To grip classroom floors, a small robot's driven wheel needs a tyre that brings it to 60 mm diameter and carries up to 20 N. The wheel's rim is 50.6 mm across and 7.6 mm wide, falling away at 1° on both sides of its middle, where a rib 55.6 mm across and 2.2 mm wide stands up. The wheel turns in a chassis slot that reaches 5 mm inboard and 6.5 mm outboard of the rim's middle; yearly need is 2,000, fitted by hand without glue.

Natural rubber grips smooth floors and stretches enough to be fitted by hand. The bore copies the rim and its rib but is 1.1 mm smaller in diameter, a stretch of about 2% that holds the tyre without glue. Going on, it must pass the rib: 55.6 / 49.5, or 12%, which rubber takes easily. Once fitted it grows about 0.8 mm over its moulded 60 mm, so distance per turn should be calibrated.

At 8 mm wide it keeps 1 mm from the slot's inboard edge. The tread has 108 cross grooves, 1.1 mm wide and 0.4 mm deep.

It is compression moulded between two plates that meet along the tread's middle, round a loose core. The ridge where the plates meet lies in the grooves and is 0.25 mm high, so it stays 0.15 mm below the tread. The tyre then stretches off the core.

CAD program (CadQuery, mm):

```python
"""Tyre."""

import math
import cadquery as cq

WHEEL_D = 60
DRAFT = 1
SLOPE = math.tan(math.radians(DRAFT))
TYRE_W, TYRE_EDGE_R, SHOULDER_H, SHOULDER_STEP = 8, 0.6, 1.2, 0.3  # the side wall stands a step proud of the shoulder
GROOVES, GROOVE_W, GROOVE_L, GROOVE_DEPTH = 108, 1.1, 5.6, 0.4
SEAM_W, SEAM_H = 0.3, 0.25  # the ridge along the tread's middle, in the grooves
RIM_D = 50.6
BEAD_D, BEAD_W = 55.6, 2.2  # the rib that keeps the tyre on
TYRE_STRETCH = 1.1  # the tyre is so much under its seat
LEAD_IN, ROOT_R = 0.3, 0.4


def bead_profile(face, stretch=0):
    """Radius and z round the rim's seat and its rib, from one face to the other; drafted from the middle plane."""
    seat, tip, half = (RIM_D - stretch) / 2, (BEAD_D - stretch) / 2, BEAD_W / 2
    upper = [(seat - face * SLOPE, face), (seat - half * SLOPE, half), (tip - LEAD_IN, half), (tip, half - LEAD_IN)]
    return upper + [(r, -z) for r, z in reversed(upper)]


face, tread = TYRE_W / 2, WHEEL_D / 2
side = [(tread - SHOULDER_H - SHOULDER_STEP, face), (tread - SHOULDER_H, face - SHOULDER_STEP), (tread, face - SHOULDER_STEP)]
profile = bead_profile(face, TYRE_STRETCH) + [(r, -z) for r, z in side] + side[::-1]

grooves = cq.Workplane("XY").polarArray(tread, 0, 360, GROOVES).box(2 * GROOVE_DEPTH, GROOVE_W, GROOVE_L)
seam = (
    cq.Workplane("XZ")
    .moveTo(tread - GROOVE_DEPTH, 0)
    .rect(2 * SEAM_H, SEAM_W)
    .revolve(360, (0, 0, 0), (0, 1, 0))
)
tyre = (
    cq.Workplane("XZ")
    .polyline(profile)
    .close()
    .revolve(360, (0, 0, 0), (0, 1, 0))
    .edges(cq.selectors.RadiusNthSelector(1))  # the two corners where the rib stands on the rim's seat
    .fillet(ROOT_R)
    .edges(cq.selectors.RadiusNthSelector(-1))
    .fillet(TYRE_EDGE_R)
    .cut(grooves)
    .union(seam)
)

result = tyre
```
